Inside our vacuum interrupter a copper shield of 1 mm sheet surrounds the contacts and catches their metal vapour. Its upper end is a flange turned inward to a 65 mm hole, flat out to about 72 mm. The sheet's bare edge there would concentrate the electric field. I need a piece that finishes this mouth.

Heights count from the flange's upper face. The fixed contact, 58 mm across, is lowered through the mouth at assembly and ends up with its back 13 mm below; its 30 mm stem stays in the mouth. Above, the rounded rim of another shield, 76 mm across, hangs 12 mm up. Contact, stem and rim share one potential. Our shield floats, and takes half of the 75 kV impulse against them.

The piece goes through the brazing furnace with the shield, then stays in vacuum below 0.01 Pa for life, so it must not give off gas. We make 4,500 interrupters a year, each with one.

A solid ring can have the round edges that 1 mm sheet can't, so the mouth is turned from oxygen-free copper tube. That is clean in vacuum and expands with the copper shield in the furnace.

A spigot, 64.9 mm in diameter, drops into the flange's 65 mm hole and centres the ring. It reaches 5 mm down, past the sheet's edge, and so hides it from the contact. A lip 72 mm across and 3 mm thick rests on the flat of the flange and is brazed there.

The bore is 59 mm, because the 58 mm contact has to pass with 0.5 mm all round. Both ends of the bore and the lip's upper outer edge are rounded to 2 mm. About 9 mm remain to the contact's back and to the rim above. Half the impulse over that gap gives 37.5 / 9 = 4.2 kV/mm on average, and the radii keep the local peaks down.

CAD program (build123d, mm):

```python
"""Shield crown. The vapour shield's rounded mouth: its spigot drops into the flange and hides the sheet's edge, and its lip is brazed on."""

from math import acos, sin, tan
from build123d import *

RUNNING = 0.05
SHIELD_MOUTH = 29.5
CURL_R = 2
SHIELD_FLANGE, SHIELD_CROWN_R, SHIELD_CROWN_ZS = 32.5, 36, (-5, 3)


def outline(points):
    """A face through corners (u, v) or rounded corners (u, v, radius)."""
    corners, stops = [Vector(p[0], p[1]) for p in points], []
    for k, corner in enumerate(corners):
        radius = points[k][2] if len(points[k]) > 2 else 0
        back, on = (corners[k - 1] - corner).normalized(), (corners[(k + 1) % len(corners)] - corner).normalized()
        if radius:
            half = acos(back.dot(on)) / 2
            stops.append([corner + back * (radius / tan(half)), corner + (back + on).normalized() * (radius / sin(half) - radius), corner + on * (radius / tan(half))])
        else:
            stops.append([corner])
    edges = []
    for stop, following in zip(stops, stops[1:] + stops[:1]):
        if len(stop) == 3:
            edges.append(Edge.make_three_point_arc(*stop))
        if (following[0] - stop[-1]).length > 1e-6:
            edges.append(Edge.make_line(stop[-1], following[0]))
    face = Face(Wire(edges))
    return face if face.normal_at().Z > 0 else -face


def spin(profile, place=Location(), mode=Mode.ADD):
    """Revolves a half section (r, z) about the z axis of a place."""
    section = profile if isinstance(profile, Face) else outline(profile)
    revolve(place * (Plane.XZ * section), Axis.Z.located(place), mode=mode)


(bottom, top), spigot = SHIELD_CROWN_ZS, SHIELD_FLANGE - RUNNING
with BuildPart() as part:
    spin([(SHIELD_MOUTH, bottom, CURL_R), (spigot, bottom, 0.8), (spigot, 0), (SHIELD_CROWN_R, 0), (SHIELD_CROWN_R, top, CURL_R), (SHIELD_MOUTH, top, CURL_R)])

result = part.part
```
